The squeegee of a cleaning robot swings on an upright pin under a steel arm, and a tension spring pulls it straight again. This part anchors the spring's rear end to the arm.

Datum: the swivel axis, at the arm's underside.
- The arm offers a flat mild steel underside from the swivel tube, 12.5 mm in radius, to 58 mm aft.
- The spring's rear eye, of 1.2 mm wire, hooks on 160 mm aft and 68 mm down, on the centreline.
- The spring is 10 mm in diameter and runs forward, level, to a bolt 75 mm aft. The bolt's top is 57 mm down, and it swings 30° each way.
- A hose stub sweeps past 193 mm aft.
- Pull: 25 N straight, about 37 N at full swing and then 22° off line.
- Wet. 200 a year.

The anchor has to reach past the spring and come down behind it, so I make it a flat hook, cut by laser from 3 mm S235 and welded on edge under the arm. It needs no bend. Powder coating after welding keeps the wet off.

The weld runs 44 mm, from just behind the swivel tube to the arm's rear edge. From there the tail slopes aft above the spring and clears the swinging bolt by about 19 mm. A 14 mm wide leg then drops to the 3.5 mm hole. It ends 169 mm aft, clear of the hose stub.

The side pull is what bends the thin plate. At full swing 37 N has 14 N across the plate, about 100 mm from the arm. On a section 23 mm high and 3 mm thick that is 1,400/34.5 = 41 MPa, which is comfortable.

CAD program (build123d, mm):

```python
"""Spring tail."""

import math
from functools import cache
from build123d import *

T = 3  # sheet of the arm and of this part
SWIVEL_Y = 60
STOP_R = 75
ARM_TOP = 175
ARM_BACK = 118
CENTRING_L, CENTRING_Z = 80, 104  # the spring that keeps the lifted squeegee straight


def winding(points):
    return math.copysign(1, sum(a[0] * b[1] - a[1] * b[0] for a, b in zip(points, [*points[1:], points[0]])))


def outline(points, radii=0):
    """A polygon with its corners rounded, as a face."""
    radii = radii if isinstance(radii, (tuple, list)) else [radii] * len(points)
    face = Face(Wire.make_polygon(points[::int(winding(points))]))
    for point, radius in zip(points, radii):
        if radius:
            face = face.fillet_2d(radius, [face.vertices().sort_by_distance(point)[0]])
    return face


SPRING_EYE, CENTRING_WIRE = 4.5, 1.2
CENTRING_Y = SWIVEL_Y + STOP_R - 3 - CENTRING_WIRE / 2 + SPRING_EYE  # the middle of the eye that lies round the stop pin's bolt


@cache
def make_spring_tail():
    """Welded under the arm, behind the swivel tube; the centring spring hooks into its hole. x runs aft, y up.
    The swivel axis is at x = 60, the arm's underside at y = 172 and the centreline at z = 1.5"""
    y, top = CENTRING_Y + CENTRING_L + SPRING_EYE, ARM_TOP - T
    with BuildPart() as tail:
        with BuildSketch():
            add(outline([(SWIVEL_Y + 14, top), (ARM_BACK, top), (ARM_BACK + 4, top - 12), (y + 9, top - 40), (y + 9, CENTRING_Z - 8), (y - 5, CENTRING_Z - 8), (y - 5, CENTRING_Z + 14), (SWIVEL_Y + 14, top - 25)], (0, 0, 4, 10, 4, 4, 6, 4)))
            with Locations((y + 0.9, CENTRING_Z)):
                Circle(1.75, mode=Mode.SUBTRACT)
        extrude(amount=T)
    return tail.part


result = make_spring_tail()
```
